A cover for the outer side of a toy robot's forearm also carries a small toy vehicle of 50 g by a tab 13 mm wide, which should come off at 5 to 20 N. From the forearm's long axis, the forearm is 10 mm high each way and its outer face lies 12.5 mm out. In that face is a window 6.1 mm wide along the arm and 4.05 mm high each way, in a wall 1.6 mm thick, with 3.2 mm free behind it. From the window's middle the face runs 12.4 mm back and 9.5 mm forward. The cover must go on by hand and stay on under a 90 N pull. The toy's width leaves 29 mm outward from the axis. The same cover should serve both arms; that makes 200,000 a year. Children use it indoors and drop it.

One ABS moulding, the same above and below the arm's axis, fits either arm when turned over. It is a box 28.4 mm high that wraps the forearm's outer side. Small ribs inside centre it above and below, with 0.22 mm to spare at their tips and, as they thicken toward their roots, 0.12 mm there; two more bear on the outer face. Centring ribs 0.1 mm nearer the arm would have only 0.02 mm to spare at their roots, which moulding scatter can use up. They can be cut deeper into the mould if the guard rattles.

Two snap hooks go through the window. Each is about 1.1 mm thick and 6.3 mm long to its catch, and must bend 0.45 mm: 1.5 × 1.1 × 0.45 / 6.3² = 1.9 % strain, which ABS takes for one assembly. The barbs have a shallow lead-in and a square back, so a pull doesn't release them. Slots over the hooks let the mould shape those backs, and let a thin blade free the guard.

Outside, two rails 13.2 mm apart stand 2.8 mm high, with four ribs that close to 12.95 mm on the tab. The rails hardly spring, so the ribs need finishing against a real tab.

Solid walls above and below the arm would be 3.6 mm thick, and solid rails 3.7 mm, beside a front of 1.6 mm: they would sink and cool slowly. So those walls are recessed by 2 mm from inside, to 1.6 mm, between rims at their ends, with the centring ribs carried down to the recess's floor. Each rail is cored from inside by a slot 1.1 mm wide, which leaves 1.3 mm on either side.

The model, in CadQuery:

```python
"""Guard. x points outward from the forearm's long axis, and -y forward; the window's middle lies at y = -37.5.
ARM_X and FOREARM_OUT are counted from the toy's middle."""

import math
import cadquery as cq

WALL = 1.6
DRAFT = 1.0
RIB_DRAFT = 0.6
GAP = 0.2  # from the forearm's outer face to the guard's wall
LINE_DEPTH = 0.35  # panel lines
LEAD = 0.4  # lead-in chamfer of the grip ribs
RAIL_PINCH = 0.05
ARM_X = 50.5


def heading(a, b):
    length = math.dist(a, b)
    return (b[0] - a[0]) / length, (b[1] - a[1]) / length


def line(path, width):
    """The outline of a strip along a path."""
    ways = [heading(a, b) for a, b in zip(path, path[1:])]
    left, right = [], []
    for (u, v), p, q in zip(path, ways[:1] + ways, ways + ways[-1:]):
        reach = width / 2 / (1 + p[0] * q[0] + p[1] * q[1])
        left.append((u - reach * (p[1] + q[1]), v + reach * (p[0] + q[0])))
        right.append((u + reach * (p[1] + q[1]), v - reach * (p[0] + q[0])))
    return left + right[::-1]


def pad(y0, y1, z0, z1, start, end, draft=DRAFT, bevel=0.0):
    """The rectangle extruded along x from start to end, narrowing by the draft."""
    width, height = y1 - y0, z1 - z0
    way = math.copysign(1, end - start)
    wall = abs(end - start) - bevel
    lean = wall * math.tan(math.radians(draft))
    body = (
        cq.Workplane("YZ", origin=(start, (y0 + y1) / 2, (z0 + z1) / 2))
        .rect(width, height)
        .workplane(offset=way * wall)
        .rect(width - 2 * lean, height - 2 * lean)
    )
    if bevel:
        inset = lean + bevel
        body = body.workplane(offset=way * bevel).rect(width - 2 * inset, height - 2 * inset)
    return body.loft(ruled=True)


def slab(outline, half_height, bevel):
    """The plan extruded both ways, with bevelled rims."""
    return (
        cq.Workplane("XY", origin=(0, 0, -half_height))
        .polyline(outline)
        .close()
        .extrude(2 * half_height)
        .faces("|Z")
        .edges()
        .chamfer(bevel)
    )


FOREARM_OUT = 63.0
FOREARM_H = 10.0
HOOK_Y, HOOK_Z, HOOK_W, HOOK_T, HOOK_BARB = -37.5, 4.0, 6.0, 1.0, 0.5  # the guard's two snap hooks
HOOK_BACK = FOREARM_OUT - ARM_X - WALL - 0.1
GUARD_IN, GUARD_X, GUARD_H = -0.3, 16.3, 14.2
GUARD_BEVEL = 2.2
GUARD_PLAN = [(GUARD_IN - 3, -53.8), (GUARD_X + 9, -46.6), (GUARD_X + 9, -29), (11.5, -25.2), (GUARD_IN - 3, -25.2)]
GUARD_NOTCH = [(-5, -56), (2.6, -56), (2.6, -48.5), (1.4, -47.5), (1.4, -44.5), (2.6, -43.5), (2.6, -37.5), (GUARD_IN, -34.5), (GUARD_IN, -29.5), (2.6, -25), (-5, -25)]
GUARD_ROOM = [(GUARD_IN - 3, -52.1), (25, -45), (25, -30.6), (11.5, -27), (GUARD_IN - 3, -26.7)]  # the recesses' plan, between the rims
GUARD_BLOCK, GUARD_RAILS, RAIL_X = 19.0, (6.6, 10.3), 21.8
RAIL_TAB = 13.0  # the tab of the toy line's small vehicles, which the rails grip


def hook_pair(section, start, end, draft):
    """A section of (x, distance beyond a hook's outer face), as wide as the hooks, above and below."""
    return (
        cq.Workplane("XZ", origin=(0, -20, 0))
        .polyline([(x, HOOK_Z + v) for x, v in section])
        .close()
        .extrude(40)
        .intersect(pad(HOOK_Y - HOOK_W / 2, HOOK_Y + HOOK_W / 2, -10, 10, start, end, draft))
        .mirror("XY", union=True)
    )


def hook_windows():
    """They lie in two of the grooves, and let the mould shape the backs of the barbs."""
    return hook_pair([(24, -0.15), (HOOK_BACK, 0), (HOOK_BACK, 0.95), (24, 1.1)], 10, 25, -RIB_DRAFT)


def panel_lines():
    """The lines on the upper face, down to their floor."""
    marks = [line([(12, y), (16.5, y)], 0.8) for y in (-31, -33.5, -36, -42, -44.5)]
    marks += [line([(4, -29), (7, -36), (4, -41)], 0.5), line([(10.5, -46), (8.5, -46), (8.5, -42.5)], 0.5)]
    lines = cq.Workplane("XY", origin=(0, 0, 12.5))
    for mark in marks:
        lines = lines.polyline(mark).close()
    lines = lines.moveTo(4.8, -46).circle(2.3).circle(1.8).extrude(7.5)
    half = GUARD_H - LINE_DEPTH
    bevel = GUARD_BEVEL - (2 - math.sqrt(2)) * LINE_DEPTH  # keeps the depth even across the guard's bevel
    return lines.cut(pad(-60, -20, -half, half, GUARD_IN, GUARD_X - LINE_DEPTH, bevel=bevel))


def guard_skin():
    low, high = GUARD_RAILS
    grooves = (-4.5, -2.7, -0.9, 0.9, 2.7, 4.5)
    guard = pad(-60, -20, -GUARD_H, GUARD_H, GUARD_IN, GUARD_X, bevel=GUARD_BEVEL).intersect(
        slab(GUARD_PLAN, GUARD_H + 0.1, GUARD_BEVEL)
    )
    guard = guard.union(pad(-47.8, -29.2, -high + 0.4, high - 0.4, GUARD_X - 1, GUARD_BLOCK))

    # rails for the small vehicles
    rail = pad(-48.2, -28.8, low, high, GUARD_X - 1, RAIL_X, bevel=0.7)
    guard = guard.union(rail.mirror("XY", union=True))

    # grip ribs
    for y in (-44.5, -32.5):
        rib = pad(y - 0.7, y + 0.7, (RAIL_TAB - RAIL_PINCH) / 2, low + 1.2, GUARD_BLOCK - 0.1, RAIL_X - 0.3, 0, LEAD)
        guard = guard.union(rib.mirror("XY", union=True))

    guard = guard.cut(
        cq.Workplane("YZ", origin=(GUARD_BLOCK - 0.6, 0, 0))
        .pushPoints([(-38.5, z) for z in grooves])
        .rect(21, 0.8)
        .extrude(25 - GUARD_BLOCK + 0.6)
    )
    # they run on round its ends
    guard = guard.cut(
        cq.Workplane("YZ", origin=(GUARD_X + 0.1, 0, 0))
        .pushPoints([(y, z) for z in grooves for y in (-48.15, -28.85)])
        .rect(1.7, 0.8)
        .extrude(25 - GUARD_X - 0.1)
    )
    guard = guard.cut(
        cq.Workplane("YZ", origin=(RAIL_X - 0.5, 0, 0))
        .pushPoints([(y, side * (low + high) / 2) for y in (-45.8, -31.2) for side in (1, -1)])
        .circle(0.7)
        .extrude(25 - RAIL_X + 0.5)
    )
    lines = panel_lines()
    return guard.cut(lines).cut(lines.mirror("XY")).cut(hook_windows())


def guard_hooks():
    """Each has a shallow lead-in and a square back: the guard goes on with about 12 N, and a blade in its windows frees it."""
    root, back = GUARD_BLOCK - 1.5, HOOK_BACK
    section = [(root, -HOOK_T - 0.15), (root, HOOK_BARB), (back - 0.5, HOOK_BARB), (back - 1.9, -0.15), (back - 1.9, -HOOK_T)]
    return hook_pair(section, root, 5, RIB_DRAFT).cut(hook_windows())


face = FOREARM_OUT - ARM_X
guard = (
    guard_skin()
    .cut(pad(-60, -20, -FOREARM_H - 0.6, FOREARM_H + 0.6, GUARD_IN, face + GAP))
    .cut(cq.Workplane("XY", origin=(0, 0, -20)).polyline(GUARD_NOTCH).close().extrude(40))
)

# it recesses the walls above and below the arm, and the front
room = pad(-60, -20, WALL - GUARD_H, GUARD_H - WALL, GUARD_IN - 1, GUARD_X - WALL, bevel=1.3)
room = room.intersect(slab(GUARD_ROOM, GUARD_H - WALL + 0.1, 1.3))
# they core the rails
slots = pad(-46.9, -30.1, 7.9, 9, GUARD_X - WALL - 0.1, RAIL_X - WALL, RIB_DRAFT).mirror("XY", union=True)
guard = guard.cut(room).cut(pad(-46, -31, -7.5, 7.5, face, GUARD_BLOCK - 1.9)).cut(slots)

# the ribs bear on the forearm
ribs = pad(-46.3, -30, 6.6, 7.8, face - 0.1, GUARD_BLOCK - 1.5, -RIB_DRAFT).mirror("XY", union=True)
guard = guard.union(guard_hooks()).union(ribs)

# and these centre it, from the recesses' floors
for y in (-45.5, -30):
    rib = pad(y - 0.5, y + 0.5, FOREARM_H + 0.22, GUARD_H - WALL, 3.2, GUARD_X - WALL + 0.1, -RIB_DRAFT)
    guard = guard.union(rib.mirror("XY", union=True))

result = guard
```
